The nose of a warehouse robot holds a lidar and, below it, a depth camera. One part is to carry both, so that they keep their places relative to each other. Datum: the chassis' mounting face (height 0), the robot's middle plane, and the nose's front face (depth 0).

- Chassis: two M5 threads in bosses of 14 mm diameter, 46 mm to each side, at depth 47. Their screws are driven from above.
- Lidar: 70 × 70 mm base, head 76 mm across, 106 mm tall, 0.3 kg with its centre of gravity about 45 mm up, seat at height 97, centre at depth 46. Three M4 threads in its base: two 24 mm to each side of the centre, one 24 mm behind it.
- Depth camera: 90 × 25 × 25 mm, 75 g, front flush with the nose. Centre at height 19 and 17.5 mm to the robot's right. Two M3 threads in its back, 45 mm apart.
- Knocks of 5 g. Dry, indoors. 400 a year.

Seen from the side, the three seats lie on a C: a foot on the chassis, an upright wall behind the camera, a shelf under the lidar. One strip of 3 mm steel, laser cut and bent twice, gives all of them with no joint between the sensors.

The wall stands 25 mm behind the nose's face, so the camera comes flush. It is 108 mm wide. A 5 g knock on the lidar, whose weight acts about 142 mm above the foot, bends it with 15 N × 142 mm. On a section of 108 × 3 mm that is 13 MPa. The foot rests only on the two bosses, 14 mm wide each. If no more than that width carries the bending, it is 51 MPa there, and mild steel yields at 235 MPa.

The shelf would cover the foot screws. Behind the bend it is therefore narrowed to 70 mm, the width of the lidar's base, and a straight driver passes on each side, with 8 mm from its axis to the lidar's head. Beside the lidar the narrowing leaves two short flanges, which must still span the brake's die. In 3 mm steel a 20 mm die needs about 14 mm, measured from the wall's front. Flanges of 9 mm, which end just behind the bend, would slip into it, so the narrowing starts 15 mm behind the wall's front. That leaves 7 mm to the axis of the foot screws, whose heads need 4.25 mm. The holes are plain clearance holes, because the threads are in the sensors and the chassis. The bracket is powder coated.

CAD program (build123d, mm):

```python
"""Sensor bracket. The depth camera sits on its web and the lidar on its top.

z counts from the floor, with the chassis' mounting face at 46, and y from the robot's middle, with the nose's front face at -365.
The robot faces -y, and its right is -x.
"""

from build123d import *

LENGTH = 730
SIDES = (1, -1)
STRIP = 3
DEPTH_CAMERA, DEPTH_X, DEPTH_Z, DEPTH_HOLES = (90, 25, 25), -17.5, 65, 45
LIDAR_Y, LIDAR_Z, LIDAR_BODY = -319, 143, 70
LIDAR_HOLES = ((-24, 0), (24, 0), (0, 24))
LOW = 46
SENSOR_FOOT = (46, -318)
CLEAR = {3: 3.4, 4: 4.5, 5: 5.5, 6: 6.6, 8: 9, 10: 11}
DOWN = (Align.CENTER, Align.CENTER, Align.MAX)
CUT = Mode.SUBTRACT


def pair(x, y):
    return [(s * x, y) for s in SIDES]


def at(x, y, z, turn=0):
    return Location((x, y, z), (0, 0, turn))


def frame(origin, x, z):
    return Plane(origin, x_dir=x, z_dir=z).location


def span(x0, x1, y0, y1, r=0, mode=Mode.ADD):
    """A rectangle between its edges."""
    with Locations(((x0 + x1) / 2, (y0 + y1) / 2)):
        if r:
            RectangleRounded(abs(x1 - x0), abs(y1 - y0), r, mode=mode)
        else:
            Rectangle(abs(x1 - x0), abs(y1 - y0), mode=mode)


def circles(places, d, mode=CUT):
    with Locations(*places):
        Circle(d / 2, mode=mode)


def level(places, z):
    return [Location((x, y, z)) for x, y in places]


def drilled(places, d, deep):
    with Locations(*places):
        Cylinder(d / 2, deep, align=DOWN, mode=CUT)


def bent_section(plane, points, t):
    """The section of a strip that follows the points, with its metal to their left, bent at a radius of t."""
    ways = [(Vector(b) - Vector(a)).normalized() for a, b in zip(points, points[1:])]
    lefts = [Vector(-w.Y, w.X) for w in ways]
    mitres = [lefts[0], *((a + b) / (1 + a.dot(b)) for a, b in zip(lefts, lefts[1:])), lefts[-1]]
    near, far = [Vector(p) for p in points], [Vector(p) + m * t for p, m in zip(points, mitres)]
    with BuildSketch(plane) as section:
        Polygon(*near, *far[::-1], align=None)
        for a, b, p, q in zip(ways, ways[1:], near[1:], far[1:]):
            inner, outer = (q, p) if a.cross(b).Z > 0 else (p, q)
            fillet(section.vertices().sort_by_distance(inner)[0], t)
            fillet(section.vertices().sort_by_distance(outer)[0], 2 * t)
    return section.sketch


FRONT_FACE = frame((0, -LENGTH / 2, 0), (1, 0, 0), (0, -1, 0))
SENSOR_WALL = -LENGTH / 2 + DEPTH_CAMERA[2]
DEPTH_PLACE = FRONT_FACE * at(DEPTH_X, DEPTH_Z, -DEPTH_CAMERA[2])
LIDAR_SCREWS = [(x, LIDAR_Y + y) for x, y in LIDAR_HOLES]

half, toe = SENSOR_FOOT[0] + 8, SENSOR_FOOT[1] + 8
with BuildPart() as bracket:
    extrude(bent_section(Plane.YZ, [(LIDAR_Y + LIDAR_BODY / 2 - 3, LIDAR_Z), (SENSOR_WALL, LIDAR_Z), (SENSOR_WALL, LOW), (toe, LOW)], STRIP), amount=half, both=True)
    with BuildSketch(Plane.XY.offset(LIDAR_Z)):  # a driver passes the top to reach the feet
        for s in SIDES:
            span(s * LIDAR_BODY / 2, s * 2 * half, SENSOR_WALL + 5 * STRIP, 0, 3)  # the flange left in front spans the brake's die
        circles(LIDAR_SCREWS, CLEAR[4], Mode.ADD)
    extrude(amount=-STRIP, mode=CUT)
    drilled(level(pair(*SENSOR_FOOT), LOW + STRIP), CLEAR[5], STRIP)
    drilled([DEPTH_PLACE * p for p in level(pair(DEPTH_HOLES / 2, 0), 0)], CLEAR[3], STRIP)

result = bracket.part
```
